Link a motor shaft to an encoder spindle that may stand about 0.05 mm off its axis, at up to 3000 rpm and without backlash. Each shaft ends in a steel hub 12 mm in diameter and 5 mm long, with two opposite wings 4 mm wide and 25 mm across their tips. The hubs face each other, 1.4 mm either side of the middle plane, with their wings crossed at 90°. The bracket's hole around them is 38 mm wide. The encoder is fitted blind: its spindle is turned until the parts engage, and a wrong engagement must be impossible to overlook. It gets warm from the motor, and 20,000 are used a year.

An offset between two shafts can be taken up by sliding in two crossed directions, so this is the middle piece of an Oldham coupling. It is a ring 25 mm wide and 8 mm thick, with a slot 3 mm deep across each face.

The wings are as long as the ring is wide. One that misses its slot stands on the rim and keeps the encoder from seating, which nobody can overlook. Bevels of 0.8 mm lead it in.

The slots are 4.5 mm wide for 4 mm wings, so they can't jam. Backlash is removed by a moulded finger, 1.5 mm thick, in each half. The hub bends it by 0.35 mm, and it presses the wings against one flank with an estimated 3 N.

PPSU keeps its stiffness when hot, and moulding makes the fingers at no extra cost. It slides at every turn, so it is greased; its wear is still to be tested.

CAD program (build123d, mm):

```python
"""Coupling slider. A ring with one slot across each face, so that a wing which misses it stands on the rim and the encoder can't seat.
In each half a finger presses the hub's wings against one flank of the slot: no backlash up to 0.027 N m, twice what the spindle asks.
Its flanks and fingers slide on the hubs, and are greased with PFPE."""

import math
from build123d import *

DRAFT = 1
SLIDER_D = 25
SLIDER_WALL = 1.6
SLIDER_T = 2
HUB_D = 12
WING_W = 4
JAW_H, JAW_PLAY, JAW_LEAD = 3, 0.5, 0.8  # a slot's depth, the play on its idle side, its lead-in
FINGER_T, FINGER_PAST, FINGER_PRESS = 1.5, 1.5, 0.35  # a spring finger; it is drawn free, and presses the hub with 3 N


def outline(corners, plane=Plane.XZ):
    """A sketch through (u, v) or (u, v, corner radius); on the default plane, a half section to revolve."""
    with BuildSketch(plane) as sketch:
        with BuildLine():
            Polyline(*[c[:2] for c in corners], close=True)
        make_face()
        for u, v, radius in (c for c in corners if len(c) == 3):
            fillet(sketch.vertices().sort_by_distance((u, v, 0))[0], radius)
    return sketch.sketch


high, inside, near = SLIDER_T / 2 + JAW_H, SLIDER_D / 2 - SLIDER_WALL, HUB_D / 2 - FINGER_PRESS
firm, idle = -WING_W / 2, WING_W / 2 + JAW_PLAY
slot = [(firm, SLIDER_T / 2), (idle, SLIDER_T / 2), (idle, high - JAW_LEAD), (idle + JAW_LEAD, high), (firm - JAW_LEAD, high), (firm, high - JAW_LEAD)]
ramp = [(near, high - 1.5 * JAW_LEAD), (near + JAW_LEAD, high), (near, high)]
with BuildPart() as slider:
    for half in (Plane((0, 0, 0), x_dir=(1, 0, 0), z_dir=(0, 0, -1)), Plane((0, 0, 0), x_dir=(0, -1, 0), z_dir=(0, 0, 1))):
        with BuildSketch(half) as plan:
            Circle(SLIDER_D / 2)
            Circle(inside, mode=Mode.SUBTRACT)
            with Locations((FINGER_PAST, near)):
                Rectangle(inside + FINGER_PAST, FINGER_T, align=(Align.MAX, Align.MIN))
            Circle(SLIDER_D / 2, mode=Mode.INTERSECT)
            fillet([v for v in plan.vertices() if v.X < 0 and v.Y > 1 and abs(math.hypot(v.X, v.Y) - inside) < 0.01], 0.4)
        extrude(amount=high, taper=DRAFT)
        across = Plane((0, 0, 0), x_dir=half.y_dir, z_dir=half.x_dir)
        extrude(outline(slot, across), amount=SLIDER_D, both=True, mode=Mode.SUBTRACT)
        extrude(outline(ramp, across), amount=2 * FINGER_PAST, both=True, mode=Mode.SUBTRACT)

result = slider.part
```
